- Two of these hold a perforated piezo disc in the wall of a water tank, in a window cleaning robot. The disc turns water to mist; the pair seals it and must let it vibrate.
- Disc: 13.8 mm across, 0.8 mm thick. It must stand 15° aslant to the socket's axis, so that the mist meets the glass.
- Socket: 17.4 mm round with two flats 16.2 mm apart, 6 mm deep, closed by a screwed cap. The flats lie parallel to the direction of tilt.
- The disc's two leads, each 0.7 mm thick, leave through a notch in the socket's wall, 2 mm wide and 3 mm deep from the mouth. It lies at 45° to the flats, on the side away from the glass; in the robot's other tank it is mirrored.
- Holes on the axis: 8.1 mm in the socket's floor, 8.2 mm in the cap, where a funnel begins to widen 0.8 mm further out.
- A felt wick, 5.2 x 3 mm, comes through the inner piece to the disc and should be gripped.
- Same piece on both sides of the disc, if possible. 160,000 a year.

A straight socket and a slanted disc call for two wedges. I cut a 17 mm silicone plug in half at 15°, and the halves come out identical; one is simply turned over. Soft silicone seals the disc and leaves it free to vibrate.

Each half has a pocket 13.8 mm across and 0.4 mm deep, half the disc's thickness. Flats 16 mm apart keep the slant pointing the right way. They would still accept the set turned by half a turn, so the fitter has to watch that.

With a closed rim round the pocket, the disc's leads would have no way out: the halves would pinch the 0.7 mm leads and be forced apart there. So each half has four grooves in its slanted face, 1.6 mm wide and 0.4 mm deep, from the pocket to the edge at 45° to the flats. Two of them meet at the notch in either tank and leave 0.8 mm for the leads, which lie side by side, and the halves stay identical. The grooves are no deeper than the pocket, so the disc still lies on unbroken rubber.

On the outer face a ring-shaped bead stands up, and the cap squeezes it by 0.4 mm. Beside the bead the face stays 0.15 mm clear, so the rubber has somewhere to go.

An 8 mm lip reaches 1.5 mm into the hole in floor or cap and centres the piece. Its 5.8 mm bore lets the mist out on one side, and on the other grips the felt by its corners, which are 6.0 mm apart.

The part in CadQuery (millimetres):

```python
"""Nozzle seal."""

import cadquery as cq

THIN = 1.5
NOZZLE_TILT = 15
NOZZLE_MOUTH = 8
SEAL_BEAD, SEAL_SQUEEZE, SEAL_ROOM = (5.2, 6.8), 0.4, 0.15  # the radii of a nozzle seal's bead
DISC_D = 13.8
DISC_T = 0.8
DISC_SEAL_D = 17
DISC_SEAL_FLATS = 16
DISC_SEAL_L = 6
LEAD_GROOVE = 1.6  # wide enough for a disc's two leads side by side

r, lip, (inner, outer) = DISC_SEAL_D / 2, NOZZLE_MOUTH / 2, SEAL_BEAD
face, bead, end = DISC_SEAL_L / 2 - SEAL_ROOM, DISC_SEAL_L / 2 + SEAL_SQUEEZE, DISC_SEAL_L / 2 + THIN

seal = (
    cq.Workplane("XZ")
    .polyline([(lip - 1.1, -face), (r, -face), (r, face), (outer, face), (outer - 0.3, bead), (inner + 0.3, bead), (inner, face), (lip, face),
               (lip, end), (lip - 1.1, end)])
    .close()
    .revolve(360, (0, 0, 0), (0, 1, 0))
    .faces(">Z").edges().fillet(0.4)
    .intersect(cq.Workplane("XY").box(DISC_SEAL_FLATS, 2 * DISC_SEAL_D, 2 * DISC_SEAL_L))
)

other_half = cq.Workplane("XY").workplane(offset=-DISC_SEAL_D).rect(2 * DISC_SEAL_D, 2 * DISC_SEAL_D).extrude(DISC_SEAL_D)
pocket = cq.Workplane("XY").circle(DISC_D / 2).extrude(DISC_T / 2)
# grooves for the leads, as deep as the pocket; four, so that both halves fit either tank
groove = cq.Workplane("XY").box(2 * DISC_SEAL_D, LEAD_GROOVE, DISC_T)

for tool in (other_half, pocket, groove.rotate((0, 0, 0), (0, 0, 1), 45), groove.rotate((0, 0, 0), (0, 0, 1), -45)):
    seal = seal.cut(tool.rotate((0, 0, 0), (1, 0, 0), -NOZZLE_TILT))

result = seal
```
